A robotic mower that climbs wet grass slopes needs 4,000 of these tyres a year, each to put 15 N m of peak torque on the ground under up to 110 N of weight, with the axle 143 mm above the ground. The rim is 223 mm across at its inner face and 224 mm at 53 mm outward, where a lip of 229 mm begins. At the inner face two arcs of 228 mm diameter, 3 mm wide, stand up from it, and ten keys, about 2 mm high and tapering from 3.4 mm thick at the lip to 2.3 mm at the inner face, run across it at even steps.

Grip on wet turf comes from lugs that dig in. I put 32 on the tread, each 6 mm high, in two rows staggered by half a pitch, so that one row bites while the other is between lugs. The mould parts between the rows, and each half draws off its own.

Natural rubber stretches over the rim's arcs without harm. The bore is 1.6 mm under the rim's radius, so the tyre grips by itself. Ten grooves take the keys, which carry the torque, and the bore sits between arcs and lip.

A solid ring would be heavy and stiff. Forty tapered holes, 13 mm wide at the mouth and 48 mm deep, run in from the inner face and save about 0.2 kg. They leave 5 mm of rubber under the tread and a closed outer face. Mud can pack into them, which I accept.

The part in CadQuery (millimetres):

```python
"""Tyre."""

import math
import cadquery as cq

AXLE_Z = 143
TYRE_W = 55
RIM_R = 111.5
LIP_R = 114.5
TYRE_R = 137
LUGS = 16
LUG_W = 9
LUG_SPLIT = 23
RIM_KEYS = 10
TYRE_STRETCH = 1.6
BARB_T = 3


def tan(degrees):
    return math.tan(math.radians(degrees))


def polar(shape, radius, count, start=0):
    """Copies of a shape, turned evenly about the axle."""
    return cq.Workplane("XY").polarArray(radius, start, 360, count).eachpoint(lambda loc: shape.moved(loc))


def rim_keys(root, grow=0.0):
    tip, z0, z1 = RIM_R + 2.5 + grow, TYRE_W - 2, -grow
    length, t = tip - root, 3.4 + 2 * grow
    g = (z0 - z1) * tan(0.6)
    key = (
        cq.Workplane("XY", origin=((root + tip) / 2, 0, z0))
        .rect(length, t)
        .workplane(offset=z1 - z0)
        .rect(length - 2 * g, t - 2 * g)
        .loft(ruled=True)
    )
    return polar(key.val(), 0, RIM_KEYS)


def make_tyre():
    bore, rebate, corner = RIM_R - TYRE_STRETCH, BARB_T + 0.2, 4
    tyre = (
        cq.Workplane("XZ")
        .moveTo(bore, rebate)
        .lineTo(LIP_R + 0.2, rebate)
        .lineTo(LIP_R + 0.2, 0)
        .lineTo(TYRE_R - corner, 0)
        .tangentArcPoint((TYRE_R, corner), relative=False)
        .lineTo(TYRE_R, TYRE_W - corner)
        .tangentArcPoint((TYRE_R - corner, TYRE_W), relative=False)
        .lineTo(LIP_R + 0.2, TYRE_W)
        .lineTo(LIP_R + 0.2, TYRE_W - 2)
        .lineTo(bore + 0.5, TYRE_W - 2)
        .close()
        .revolve(360, (0, 0, 0), (0, 1, 0))
    )
    for z0, z1, turn in ((LUG_SPLIT, TYRE_W, 0), (0, LUG_SPLIT, 180 / LUGS)):  # two staggered rows of lugs
        lug = (
            cq.Workplane("XY", origin=(0, 0, z0 + 3 * (z0 == 0)))
            .polyline([(TYRE_R - 3, -LUG_W / 2 - 2), (AXLE_Z, 1 - LUG_W / 2), (AXLE_Z, LUG_W / 2 - 1), (TYRE_R - 3, LUG_W / 2 + 2)])
            .close()
            .extrude(z1 - z0 - 3)
        )
        tyre = tyre.union(polar(lug.val(), 0, LUGS, turn))
    depth = TYRE_W - 7
    hollow = cq.Solid.makeCone(13 / 2, 13 / 2 - depth * tan(1.5), depth)
    hollows = polar(hollow, (RIM_R + TYRE_R) / 2 + 1, 4 * RIM_KEYS, 45 / RIM_KEYS)
    return tyre.cut(rim_keys(bore - 1, 0.1)).cut(hollows)


result = make_tyre()
```
